- Carries the 580 mm platter of a rate table and its motor's rotor. Datum: the platter's seat, z = 0, measured along the axis to the rear.
- Platter: 80 mm bore, 5 mm deep; eight M8 screws on 135 mm; one 8 mm dowel on the same circle.
- Seal ring: 109 mm bore, z = 24 to 30, no contact.
- Bearings, 100 mm bore: z = 34 to 54 and 131 to 151, then an M100 × 2 locknut, 28 mm wide.
- Rotor hub: 90 mm pilot, seat at z = 194, eight M8 and two 8 mm dowels on 74 mm. The dowel holes are reamed 7.98 mm through spindle and hub together, and the two are marked as a pair; once they are parted, the hub's holes are opened to 8 mm, so that it comes off the dowels.
- A 54 mm slip ring passes through the middle.
- It enters from the rear through a 160 mm bore.
- Loads: 105 N m of bending at the front bearing with the axis level; 58 N m of torque.
- The axis must hold within 5 arc seconds.
- 30 a year.

Stiffness rules here, not strength. With a 100 mm journal and a 58 mm bore, 105 N m tips the shaft at the front bearing by ML/3EI = 105 × 0.097 / (3 × 210 GPa × 4.35 × 10⁻⁶ m⁴), under 1 arc second. That is the shaft alone; the bearings yield more. Platter and payload weigh about 0.9 kN, which with this moment puts some 1.6 kN on the front bearing and 0.7 kN on the rear one. At a light preload each gives roughly 1 µm per 300 N, so the axis tips by 5.3 + 2.3 = 7.6 µm in the 129 mm between their pressure centres (at 15° contact), some 12 arc seconds. With the full payload and the axis level, the table therefore misses its 5 arc seconds, and a stiffer spindle would not mend that: the sag must be measured with the payload on, and corrected for in the calibration. The bore clears the slip ring by 2 mm a side.

It is turned from 42CrMo4. Spigot, flange face, shoulder and journal are then ground in one holding, so platter and bearings share an axis. The journal is ground at 100.01 mm for a tight inner ring.

The flange is 158 mm in diameter, so it passes the 160 mm bore, and 20 mm thick, tapped through for the platter's screws. The 108 mm neck leaves 0.5 mm to the seal. A 3 mm wide relief separates the ground journal from the thread.

The part in build123d (millimetres):

```python
"""Spindle. z = 0 is the nose of the bearing sleeve, 24 mm behind the platter's seat; z runs to the rear."""

import math
from typing import NamedTuple
from build123d import *

FACE_Z = 154  # platter face from the tilt axis
SPIN_NOSE_Z = 100  # nose of the spin bearing sleeve from the tilt axis
BEARING_D = 100
BEARING_B = 20
JOURNAL_D = BEARING_D + 0.01
NECK_D, SHAFT_BORE, PILOT_D = 108, 58, 90
LAP_T = 3.5  # a shim under each trunnion and the spin sleeve; it is lapped to the wedge that brings the trunnions in line, and the spin axis square to them
SLEEVE_FLANGE_T = 14
SEAL_T = 10
CAP_SPIGOT = 4
NUT_B = 28
MAGNET_OVER = 2
STATOR_RING_L = 11
PLATE_SPIGOT = 3
STATOR_PLAY, ROTOR_PLAY = 1, 0.5  # they take up the scatter in a motor's length, so that the plate seats on the casting alone, and the encoder hub on the rotor's hub
STATOR_DEEP = PLATE_SPIGOT + STATOR_PLAY + STATOR_RING_L  # from the tail face to the stack
HUB_FLANGE_T = 5
HUB_WEB = 18
FIT, SEAT_FIT, GROUND_FIT = 0.03, 0.09, 0.01  # a spigot's clearance in a turned seat, in a milled one, and where a ground one sets an axis
TIGHT = {6: 5.98, 8: 7.98}


class Station(NamedTuple):
    """The lengths of one bearing station, from its spacer, its motor's stack and the tail face that its plate is bolted to; its sleeve's clearance, and the shim under the sleeve's flange."""
    spacer: float
    stack: float
    tail: float
    fit: float
    shim: float = 0
    bearings = property(lambda s: SEAL_T + 2 * BEARING_B + s.spacer)  # where the second bearing ends
    sleeve = property(lambda s: s.bearings + CAP_SPIGOT)
    floor = property(lambda s: s.sleeve - SLEEVE_FLANGE_T)  # the face that the sleeve is bolted to
    flange = property(lambda s: s.floor + s.shim)
    thread = property(lambda s: s.bearings + NUT_B + 0.5)  # where the locknut's thread ends
    stator = property(lambda s: s.tail - STATOR_DEEP - s.stack)
    rotor = property(lambda s: s.stator - MAGNET_OVER - ROTOR_PLAY)
    hub = property(lambda s: s.rotor - HUB_FLANGE_T)
    clamp = property(lambda s: s.stator + s.stack + MAGNET_OVER)  # where the rotor's hub ends
    shaft = property(lambda s: s.clamp - HUB_WEB)


SPIN_END = Station(77, 25, 201, SEAT_FIT, LAP_T)
SPIGOT_L = 5
PLATTER_T = 30
PLATTER_BACK = FACE_Z - PLATTER_T
SPINDLE_FLANGE_D, SPINDLE_FLANGE_T, SPINDLE_SPIGOT_D, CENTRE_PCD = 158, 20, 80, 135  # the flange passes through the sleeve's seat
DOWN = (Align.CENTER, Align.CENTER, Align.MAX)
COARSE = {3: 0.5, 4: 0.7, 5: 0.8, 6: 1, 8: 1.25, 12: 1.75, 16: 2}
CORE = {(8, 1.25): 6.8, (12, 1.75): 10.2}


class Holes(NamedTuple):
    """Like holes: their mouths, the way in, and "drill", "ream", "tap" or "slot". through: the thickness, if they break through. sink: a counterbore's diameter and depth. edge: the chamfer at the mouth."""
    name: str
    at: list
    way: tuple
    kind: str
    d: float
    depth: float
    through: float = 0
    sink: tuple = (0, 0)
    fine: float = 0
    edge: float = 0
    mouth = property(lambda h: h.sink[0] or h.d)
    pitch = property(lambda h: h.fine or COARSE[h.d])
    core = property(lambda h: CORE.get((h.d, h.pitch), h.d - h.pitch))
    drilled = property(lambda h: h.through or h.depth + (3 * h.pitch if h.kind == "tap" else 0))

    def seats(self):
        """Where the screws of these holes bear."""
        return [Plane(Vector(p) + Vector(self.way) * self.sink[1], z_dir=-Vector(self.way)).location for p in self.at]


def drill(*groups):
    """Cuts groups of holes into the part that is being built."""
    for holes in groups:
        steps = [(holes.d, holes.depth), holes.sink] + ([(holes.core, holes.drilled)] if holes.kind == "tap" and holes.drilled > holes.depth else [])
        with Locations(*[Plane(p, z_dir=-Vector(holes.way)) for p in holes.at]):
            for d, depth in steps:
                if d:
                    Cylinder(d / 2, depth, align=DOWN, mode=Mode.SUBTRACT)
            if holes.edge:
                Cone(holes.mouth / 2 - holes.edge, holes.mouth / 2 + holes.edge, 2 * holes.edge, align=DOWN, mode=Mode.SUBTRACT)


def polar(r, angle):
    return r * math.cos(math.radians(angle)), r * math.sin(math.radians(angle))


def circle_of(pcd, count, z, first=0):
    return [(*polar(pcd / 2, first + k * 360 / count), z) for k in range(count)]


def broken(corners):
    """The points of a half section from (r, z) or (r, z, chamfer) corners."""
    points = []
    for before, corner, after in zip(corners[-1:] + corners, corners, corners[1:] + corners[:1]):
        here = Vector(*corner[:2])
        ends = [here + (Vector(*other[:2]) - here).normalized() * corner[2] for other in (before, after)] if corner[2:] else [here]
        points += [(p.X, p.Y) for p in ends]
    return points


def half_section(corners):
    with BuildSketch(Plane.XZ) as section:
        Polygon(*broken(corners), align=None)
    return section.sketch


TO_FLOOR, TO_SKY = (0, 0, -1), (0, 0, 1)
HUB_PCD = 74
RELIEF_W = 3
RELIEF_DEEP = 1.5


def shaft_section(st, spigot_d, flange_d, back, flange_t, shim=0):
    """A hollow shaft: spigot, flange, neck, bearing seat, locknut thread and the pilot for the rotor hub."""
    bore, spigot, tip = SHAFT_BORE / 2, (spigot_d - GROUND_FIT) / 2, back - shim - SPIGOT_L + 1
    return [(bore, tip, 1), (spigot, tip, 0.5), (spigot, back), (flange_d / 2, back, 1), (flange_d / 2, back + flange_t, 1), (NECK_D / 2, back + flange_t), (NECK_D / 2, SEAL_T, 0.5),
            (JOURNAL_D / 2, SEAL_T), (JOURNAL_D / 2, relief_z(st) + 1), (BEARING_D / 2, relief_z(st) + 2),
            (BEARING_D / 2, st.thread, 1.5), ((PILOT_D - FIT) / 2, st.thread), ((PILOT_D - FIT) / 2, st.shaft, 1), (bore, st.shaft, 1)]


def shaft_end_holes(st):  # eight screws of class 12.9 hold 670 N m by friction alone, and two fitted dowels stand behind them
    return [Holes("hub screws", circle_of(HUB_PCD, 8, st.shaft, 22.5), TO_FLOOR, "tap", 8, 15.5), Holes("hub dowels", circle_of(HUB_PCD, 2, st.shaft), TO_FLOOR, "ream", TIGHT[8], 12.5)]


def relief_z(st):
    return st.bearings - 2


SPINDLE_BACK = SPIN_NOSE_Z - PLATTER_BACK
SPINDLE_SECTION = shaft_section(SPIN_END, SPINDLE_SPIGOT_D, SPINDLE_FLANGE_D, SPINDLE_BACK, SPINDLE_FLANGE_T)
SPINDLE_HOLES = [Holes("platter screws", circle_of(CENTRE_PCD, 8, SPINDLE_BACK, 22.5), TO_SKY, "tap", 8, SPINDLE_FLANGE_T, SPINDLE_FLANGE_T),
                 Holes("platter dowel", circle_of(CENTRE_PCD, 1, SPINDLE_BACK, 90), TO_SKY, "ream", TIGHT[8], 10)]
st = SPIN_END
corners = SPINDLE_SECTION
flange_holes = SPINDLE_HOLES

with BuildPart() as piece:
    revolve(half_section(corners), Axis.Z)
    with BuildSketch(Plane.XZ):  # relief between the ground seat and the thread
        with Locations((BEARING_D / 2 - RELIEF_DEEP, relief_z(st))):
            Rectangle(2 * RELIEF_DEEP, RELIEF_W, align=Align.MIN)
    revolve(axis=Axis.Z, mode=Mode.SUBTRACT)
    drill(*flange_holes, *shaft_end_holes(st))

result = piece.part
```
